Please design the blade for the rotors of our toy quadcopter that turn anticlockwise, seen from above. Two of them make one rotor, and 400,000 are needed a year.

Each swings freely on an upright post, 2.2 mm across, 4.7 mm from the rotor's axis. Heights are from the arm's upper face: the hub's plate ends at 5.6 mm and the cap begins at 7.3 mm. Both are 6.4 mm wide and end 3.1 mm beyond the post. The arm's face is at 0, with a dome up to 2.3 mm within 5 mm of the rotor's axis. The next rotor's axis is 89 mm away, and its rotor is the same size.

In hover the pair lifts about 0.15 N at 10,000 rpm, for no more than 1.4 N mm; the top speed is 12,000 rpm. The blade will hit furniture and fingers, so it must bend and not splinter. Spinning alone brings it out straight.

Low power wants a long blade, so it reaches 32.5 mm from its post. That makes a rotor of 74 mm, with about 14 mm left to its neighbour's tips.

PP is tough and light: the blade flexes in a knock, and at 0.21 g it pulls on its post with only 7 N at 12,000 rpm. The eye is 1.5 mm thick, with a 2.4 mm bore and a 1.2 mm wall. The pull spread over 2 × 1.2 × 1.5 mm² is 2 MPa.

Past the hub the blade twists from flat to 23° where it is widest, about 10 mm of chord 11 mm out. It then narrows to about 8 mm near the tip, still at 22°. At the widest place the trailing edge dips to about 2.9 mm above the arm, which keeps it clear.

The section is cambered, some 1 mm thick in the middle and 0.25 mm at the edges. The thin edges are short, so that the melt fills them. A polished two-plate mould makes it.

CAD program (CadQuery, mm):

```python
"""Anticlockwise blade."""

import cadquery as cq

EYE_R, EYE_BORE, EYE_Z = 2.4, 2.4, (5.7, 7.2)
BLADE_ROWS = [(1.5, 2.4, 6.45, -2.4, 6.45, 0, 1.4, 1.35, 1.2), (4.6, 2.5, 6.5, -3, 6.3, 0.1, 1.3, 1, 0.7), (7.5, 2.6, 6.8, -4.6, 4.7, 0.45, 1.15, 0.8, 0.3),
              (11.2, 2.8, 7, -6.6, 3, 0.7, 1, 0.78, 0.25), (31.3, 3.3, 6.8, -4, 3.9, 0.45, 0.9, 0.78, 0.25), (32.1, 2.6, 6.6, -3.2, 4.3, 0.3, 0.85, 0.78, 0.25), (32.5, 1.2, 6.2, -1.8, 5, 0.1, 0.8, 0.75, 0.25)]
BLADE_TAPER = (0.05, 0.09)  # share of the chord from each edge to its shoulder; short, so that the mould fills


def blade_section(span, lead_y, lead_z, trail_y, trail_z, camber, thickness, shoulder, land):
    def at(share, rise):
        return (lead_y + share * (trail_y - lead_y), lead_z + share * (trail_z - lead_z) + 4 * camber * share * (1 - share) + rise)

    front, back = BLADE_TAPER[0], 1 - BLADE_TAPER[1]
    return (
        cq.Workplane("YZ", origin=(span, 0, 0))
        .moveTo(*at(0, land / 2))
        .lineTo(*at(front, shoulder / 2))
        .threePointArc(at(0.5, thickness / 2), at(back, shoulder / 2))
        .lineTo(*at(1, land / 2))
        .lineTo(*at(1, -land / 2))
        .lineTo(*at(back, -shoulder / 2))
        .threePointArc(at(0.5, -thickness / 2), at(front, -shoulder / 2))
        .lineTo(*at(0, -land / 2))
        .close()
        .val()
    )


def make_anticlockwise_blade():
    blade = cq.Workplane(obj=cq.Solid.makeLoft([blade_section(*row) for row in BLADE_ROWS], True))
    height = EYE_Z[1] - EYE_Z[0]
    base = cq.Workplane("XY", origin=(0, 0, EYE_Z[0]))
    eye = (
        base.circle(EYE_R).extrude(height)
        .union(base.box(BLADE_ROWS[0][0], 2 * EYE_R, height, centered=(False, True, False), combine=False))
        .faces(">Z").workplane(origin=(0, 0, EYE_Z[1]))
        .hole(EYE_BORE)
    )
    return blade.union(eye)


result = make_anticlockwise_blade()
```
